Ten of these mark the fields of a toy roulette, to be counted by eye. The eleventh joins the drive axle to the pointer. That makes 220,000 a year.
- Every one plugs into a 4.8 mm through hole in an 8 mm thick block. The hole is parallel from 1.1 mm below each face.
- Markers stand as close as 14.8 mm apart. The pointer's back passes 19 mm above the panel.
- The drive axle is a cross, 4.6 mm over arms 1.8 mm wide. It comes from the panel and ends 2 mm short of the pointer's back face.
- The pointer needs 0.002 N m to start. If a child holds it, the joint must slip below 0.075 N m, without damage.
- Children plug and pull it by hand, with 15 N at most.

A slipping joint and a marker can be the same piece if the grip is round on one side and keyed on the other. It is ABS, moulded along its axis.

The stud is 6.3 mm long and parallel for 5.2 mm, so it grips the hole over about 4 mm. It is hollow, and touches on two 15° lands, 4.84 mm across. I estimate that it slides at 13 N, so it slips at 13 N x 2.4 mm = 0.031 N m. That is fifteen times what the pointer needs, and under half the limit.

The body is 9.5 mm high in three steps, from 10.2 to 8.4 mm across. Markers leave 9.5 mm under the pointer. A cross socket 7.5 mm deep takes the axle and leaves a 2 mm floor above the stud. Its flanks drive with 0.04 mm of play, and two narrow lands at its foot pinch the axle so that it stays in.

The model, in CadQuery:

```python
"""Peg: marker and axle coupler. Its shoulder lies at z = 0, with the stud below and the cross socket open at the top."""

import math
import cadquery as cq

HOLE = 4.8  # every hole and socket
GRIP = 0.04  # interference across the two lands of a stud or a cross socket
STUD_LAND, STUD_EASE = 15, 0.08  # degrees that a land spans; depth of the easing between the lands
CROSS_PLAY = 0.04  # of a cross axle in its socket, everywhere but on the lands
PLAY = 0.2  # running clearance, taken off the shaft
STUD_L = 4
STUD_BORE = 2.8
LEAD = 0.3  # lead-in chamfer of studs and holes
EDGE = 0.25  # broken edge of a block
DRAFT = 1
SLOPE = math.tan(math.radians(DRAFT))
SEAT = 2.9  # length of a gripping face that runs along the mould's pull
PEG_STEPS = [(10.2, 3), (9.4, 6), (8.4, 9.5)]  # diameter, height
PEG_L = PEG_STEPS[-1][1]
PEG_SOCKET, PEG_STUD_L = 7.5, 6.3
CROSS, CROSS_ARM = HOLE - PLAY, 1.8  # section of the cross axle


def turned(profile):
    """A round body about z from its (radius, height) profile."""
    return cq.Workplane("YZ").polyline(profile).close().revolve(360, (0, 0, 0), (0, 1, 0))


STUD_R = (HOLE + GRIP) / 2


def solid_stud(length, seat):
    """Parallel for the length of its seat and tapered beyond. Two flatter arcs ease it, so that only a land at each end of x keeps the full diameter."""
    waist, edge = STUD_R - STUD_EASE, STUD_R * math.sin(math.radians(STUD_LAND / 2))
    shift = (STUD_R ** 2 - waist ** 2) / (2 * (waist - edge))
    skin = lambda r: turned([(0, -0.2), (r, -0.2), (r, seat), (r - 0.04, length - LEAD), (r - LEAD, length), (0, length)])
    easing = skin(waist + shift).translate((0, shift, 0))
    return skin(STUD_R).intersect(easing).intersect(easing.mirror("XZ"))


def hollow_stud(length):
    bore = turned([(0, 0), (STUD_BORE / 2 - length * SLOPE, 0), (STUD_BORE / 2, length), (0, length)])
    return solid_stud(length, length - STUD_L + SEAT).cut(bore)


def cross_socket(part, mouth, depth):
    """The socket for a cross axle, from height mouth downward. Its flanks drive; at its foot two narrow lands pinch the tips of one pair of arms."""
    foot, flare = mouth - depth, (depth - SEAT) * SLOPE
    flank, tip = (CROSS_ARM + CROSS_PLAY) / 2, (CROSS + CROSS_PLAY) / 2
    arm = (
        cq.Workplane("YZ")
        .polyline([
            (-flank, foot), (flank, foot), (flank, foot + SEAT),
            (flank + flare, mouth), (-flank - flare, mouth), (-flank, foot + SEAT),
        ])
        .close()
        .extrude((CROSS + 1) / 2, both=True)
    )
    tips = turned([(0, foot), (tip, foot), (tip, foot + SEAT), (tip + flare, mouth), (0, mouth)])
    lands = (
        cq.Workplane("XY", origin=(0, 0, foot))
        .rect(CROSS + 1, CROSS * math.sin(math.radians(STUD_LAND / 2)))
        .extrude(SEAT)
        .cut(cq.Workplane("XY", origin=(0, 0, foot)).circle((CROSS - GRIP) / 2).extrude(SEAT))
    )
    socket = (
        arm.union(arm.rotate((0, 0, 0), (0, 0, 1), 90))
        .intersect(tips.rotate((0, 0, 0), (0, 0, 1), 45))
        .cut(lands)
    )
    reach = HOLE / 2 + LEAD
    rim = cq.selectors.BoxSelector((-reach, -reach, mouth - 0.01), (reach, reach, mouth + 0.01), boundingbox=True)
    return part.cut(socket).edges(rim).chamfer(LEAD)


outline = [(0, 0)]
for (diameter, high), low in zip(PEG_STEPS, [0] + [step[1] for step in PEG_STEPS]):
    outline += [(diameter / 2, low), (diameter / 2 - (high - low) * SLOPE, high)]
outline.append((0, PEG_L))

peg = turned(outline).edges(">Z").chamfer(EDGE)
peg = peg.union(hollow_stud(PEG_STUD_L).rotate((0, 0, 0), (1, 0, 0), 180))
peg = cross_socket(peg, PEG_L, PEG_SOCKET)

result = peg
```
